Welding fixtures are bolted to this driven plate, which is live with weld current and must stay insulated from its hub. From its axis and back face: the fixture uses M10 screws on a 330 circle at 15° steps, a 12 mm pin at 7.5° and a 32 mm centre bore. Behind lies an insulating disc, 364 across, with an 88 bore 9 deep. Eight M10 hub screws on 245, from 22.5°, stand in 14 mm insulating collars; two dowels at 45° and 225° stand in 18 mm insulating bushes. The screws press on an insulated ring stack, 280.4 across and 10 high, which a cover of 280.9 must shut flush against spatter with four M6 screws on 58, from 22.5°. Peak torque is 2,100 N m, and it carries about 3 kN of work across its axis, or all 4.9 kN along it when the axis is upright. 24 a year.

Two things have to share one plate: a fixture face in front and an insulated clamp that spatter cannot bridge. I sink the clamp in a well, 281 in diameter and 16 deep, which takes the 10 mm ring stack with room for the cover above it.

The plate is 360 across, 2 mm inside the disc's edge all round, so the disc stands proud and lengthens the path to the hub. It is 25 thick, with 9 left under the well. The bushes bear on those 9 mm: 2,100 N m on two dowels 245 apart is 8.6 kN each, or 53 MPa where an 18 mm bush bears on the plate; the bush's bore, on the thinner dowel, sees more.

The 24 fixture threads are blind, 16 deep, so no screw or spatter can reach the disc through them. A spigot of 87.96, 7 long, centres the plate in the disc's bore.

I turn it from C45, which gives face, well, bore and spigot one axis, then drill and ream the hole patterns in a jig.

CAD program (CadQuery, mm):

```python
"""Drive faceplate."""

import math
import cadquery as cq

FIT = 0.04
LEAD_IN = 1
PITCH = {3: 0.5, 5: 0.8, 6: 1, 8: 1.25, 10: 1.5, 12: 1.75, 16: 2}
CORE = {3: 2.5, 5: 4.2, 6: 5, 8: 6.8, 10: 8.5, 12: 10.2, 16: 14}
DOWEL_D = 12


def ring(circle, count, start=0, centre=(0, 0)):
    """Places on a pitch circle."""
    turns = [math.radians(start + 360 * k / count) for k in range(count)]
    return [(centre[0] + circle / 2 * math.cos(a), centre[1] + circle / 2 * math.sin(a)) for a in turns]


def polar(radius, angle):
    return ring(2 * radius, 1, angle)[0]


DISC_BORE = 88
FACEPLATE_D, FACEPLATE_T, FACEPLATE_BORE, FACEPLATE_SPIGOT = 360, 25, 32, 7  # centre bore 32 H8
FIXTURE_CIRCLE, FIXTURE_COUNT, FIXTURE_DEEP = 330, 24, 16  # blind
FIXTURE_HOLES, FIXTURE_PIN = ring(FIXTURE_CIRCLE, FIXTURE_COUNT), polar(FIXTURE_CIRCLE / 2, 180 / FIXTURE_COUNT)  # the pin hole, 12 H7, clocks the fixture
WELL_D = 281
WELL_FLOOR = 9
FACEPLATE_SCREWS = ring(245, 8, 22.5)
FACEPLATE_DOWELS = ring(245, 2, 45)
COLLAR_HOLE = 14.25
DOWEL_BUSH_D = 18
CENTRE_SCREWS = ring(58, 4, 22.5)


def drill_depth(size, thread):
    return thread + 2 * PITCH[size]


spigot = DISC_BORE - FIT

# Half of the turned piece, with its outside corners chamfered
half_section = [
    (FACEPLATE_BORE / 2, -FACEPLATE_SPIGOT + LEAD_IN),
    (FACEPLATE_BORE / 2 + LEAD_IN, -FACEPLATE_SPIGOT),
    (spigot / 2 - LEAD_IN, -FACEPLATE_SPIGOT),
    (spigot / 2, -FACEPLATE_SPIGOT + LEAD_IN),
    (spigot / 2, 0),
    (FACEPLATE_D / 2 - LEAD_IN, 0),
    (FACEPLATE_D / 2, LEAD_IN),
    (FACEPLATE_D / 2, FACEPLATE_T - LEAD_IN),
    (FACEPLATE_D / 2 - LEAD_IN, FACEPLATE_T),
    (WELL_D / 2 + LEAD_IN, FACEPLATE_T),
    (WELL_D / 2, FACEPLATE_T - LEAD_IN),
    (WELL_D / 2, WELL_FLOOR),
    (FACEPLATE_BORE / 2 + LEAD_IN, WELL_FLOOR),
    (FACEPLATE_BORE / 2, WELL_FLOOR - LEAD_IN),
]

plate = (
    cq.Workplane("XZ")
    .polyline(half_section)
    .close()
    .revolve(360, (0, 0, 0), (0, 1, 0))
    .faces(">Z")
    .workplane(origin=(0, 0, 0))
    # tapped fixture holes
    .pushPoints(FIXTURE_HOLES)
    .hole(10, FIXTURE_DEEP)
    .pushPoints(FIXTURE_HOLES)
    .hole(CORE[10], drill_depth(10, FIXTURE_DEEP))
    .pushPoints([FIXTURE_PIN])
    .hole(DOWEL_D, FIXTURE_DEEP)
    # through holes in the well
    .pushPoints(FACEPLATE_SCREWS)
    .hole(COLLAR_HOLE)
    .pushPoints(FACEPLATE_DOWELS)
    .hole(DOWEL_BUSH_D)
    .pushPoints(CENTRE_SCREWS)
    .hole(6)
)

# The reamed pin hole ends in the drill's point
point = 0.3 * DOWEL_D
drill_point = cq.Solid.makeCone(
    0, DOWEL_D / 2, point, pnt=cq.Vector(*FIXTURE_PIN, FACEPLATE_T - FIXTURE_DEEP - point)
)

result = plate.cut(cq.Workplane(obj=drill_point))
```
